At the outgoing end of a three-pole, 600 V fused switch, used indoors, an insulating base must hold one fuse clip and one wire lug for each pole, 45 mm apart. Taking each pole's M5 terminal screw and the insulated steel pan below as datums, the clip is 13.5 mm wide along the fuse and seats 15 mm up with its backing spring, 1.3 mm thick together; the lug on top of it is 14 mm wide and runs 20 mm toward the wires, the fuse's top is 45.1 mm up, and the terminal screw ends 4.5 mm above the pan's insulation. Earthed M5 screws hold the base 76 mm each side of the middle pole, level with the terminal screws; different poles need 25.4 mm through air and 50.8 mm over surfaces, earth needs 12.7 mm of air or a fixed barrier, and the yearly need is 3,000.

Spacing over surfaces decides this part. A lug's corner is about 13.7 mm from the end of a barrier that stops with the deck, so the path to the next lug would be 13.7 + 5 + 13.7 = 32 mm. Running the barriers on 11 mm adds 22 and makes it 54 mm, over the 50.8 needed, without a longer deck.

The barriers rise 36 mm above the deck, past the fuses' tops at 29. The outer two stand between the live parts and the earthed fixing screws.

Phenolic, compression-moulded, gives deck, barriers and screw bosses in one piece, with 1 degree of draft and no undercuts.

Each clip lies in a seat 1.2 mm deep and 13.9 mm wide, which stops it turning as its screw is tightened. Below, a hexagonal pocket holds the nut, which is out of reach once the base is fitted. Hollow legs 11.2 mm high leave room for nuts and screw ends above the pan.

CAD program (build123d, mm):

```python
"""Load base. The origin is at the middle pole's terminal screw, on the deck's underside, 11.2 above the pan's insulation; the wires leave toward -y."""

from math import cos, radians, sin, tan
from build123d import *

BACK = 39.5  # a height in the whole switch, which cancels out here
PITCH = 45
POLES = [-PITCH, 0, PITCH]
PAN_Z = BACK + 35
LINER_T = 0.8
DRAFT = 1
RIB = 5
SEAT_DEPTH = 1.2
BASE_W, BOSS_X, BOSS_D = 3 * PITCH + RIB, 76, 15
DECK_Z = BACK + 52
BASE_LEG = DECK_Z - RIB - PAN_Z - LINER_T
FIN = 11  # the barriers run on past the decks, for 50.8 over surfaces between the poles' terminals
NUT_SEAT = (14, 3)
CLIP_W = 13.5
LOAD_BASE_Y, LOAD_BARRIER = (-24, 16), 36
M5 = 5.5
UP = (Align.CENTER, Align.CENTER, Align.MIN)
DOWN = (Align.CENTER, Align.CENTER, Align.MAX)


def polar(r, angle):
    return Vector(r * cos(radians(angle)), r * sin(radians(angle)))


def turned(*profile):
    """A round piece from its (radius, height) corners."""
    with BuildPart() as p:
        with BuildSketch(Plane.XZ):
            Polygon(*profile, align=None)
        revolve(axis=Axis.Z)
    return p.part


def drafted(width, length, x, y, z, height, mode=Mode.ADD, draft=DRAFT):
    """Adds or cuts a block that narrows as it rises from z, or as it hangs from it."""
    foot = Face.make_rect(width, length, Plane((x, y, z), (1, 0, 0), (0, 0, height)))
    extrude(foot, abs(height), taper=draft, mode=mode)


def bosses(places, *heights):
    """Adds screw bosses that rise and hang from the parting, drafted outside and in."""
    with Locations(*places):
        for height in heights:
            lean = abs(height) * tan(radians(DRAFT))
            add(turned((0, 0), (BOSS_D / 2, 0), (BOSS_D / 2 - lean, height), (0, height)))
            add(turned((0, 0), (M5 / 2, 0), (M5 / 2 + lean, height), (0, height)), mode=Mode.SUBTRACT)


def pole_base(ends, barrier, boss_ys, boss_h):
    """A deck, z = 0 to RIB, on hollow legs, with a barrier at each side of each pole."""
    middle, length = sum(ends) / 2, ends[1] - ends[0]
    with BuildPart() as p:
        for height in (RIB, -BASE_LEG):
            drafted(3 * PITCH, length, 0, middle, 0, height)
        drafted(BASE_W, length - 2 * RIB, 0, middle, -BASE_LEG, BASE_LEG, Mode.SUBTRACT)
        for x in (-1.5, -0.5, 0.5, 1.5):
            for height in (RIB + barrier, -BASE_LEG):
                drafted(RIB, length + 2 * FIN, x * PITCH, middle, 0, height)
        bosses([(x, y) for x in (-BOSS_X, BOSS_X) for y in boss_ys], boss_h, -BASE_LEG)
    return p.part


def screw_seats(y):
    """Adds a screw hole in each pole, and under the deck a collar that keeps the nut from turning; a dab of cement keeps it from dropping."""
    d, deep = NUT_SEAT
    with Locations(*[(x, y) for x in POLES]):
        Cylinder(d / 2, deep, align=DOWN)
        add(Solid.extrude(Face(Wire.make_polygon([polar(4.7, a) for a in range(0, 360, 60)])), (0, 0, -deep)), mode=Mode.SUBTRACT)
        Cylinder(M5 / 2, RIB, align=UP, mode=Mode.SUBTRACT)


def clip_seats(y):
    """Cuts a sunk seat in each pole, which keeps a fuse clip from turning."""
    screw_seats(y)
    with Locations(*[(x, y, RIB) for x in POLES]):
        Box(25, CLIP_W + 0.4, 2 * SEAT_DEPTH, mode=Mode.SUBTRACT)


with BuildPart() as p:
    add(pole_base(LOAD_BASE_Y, LOAD_BARRIER, [0], RIB))
    clip_seats(0)

result = p.part
```
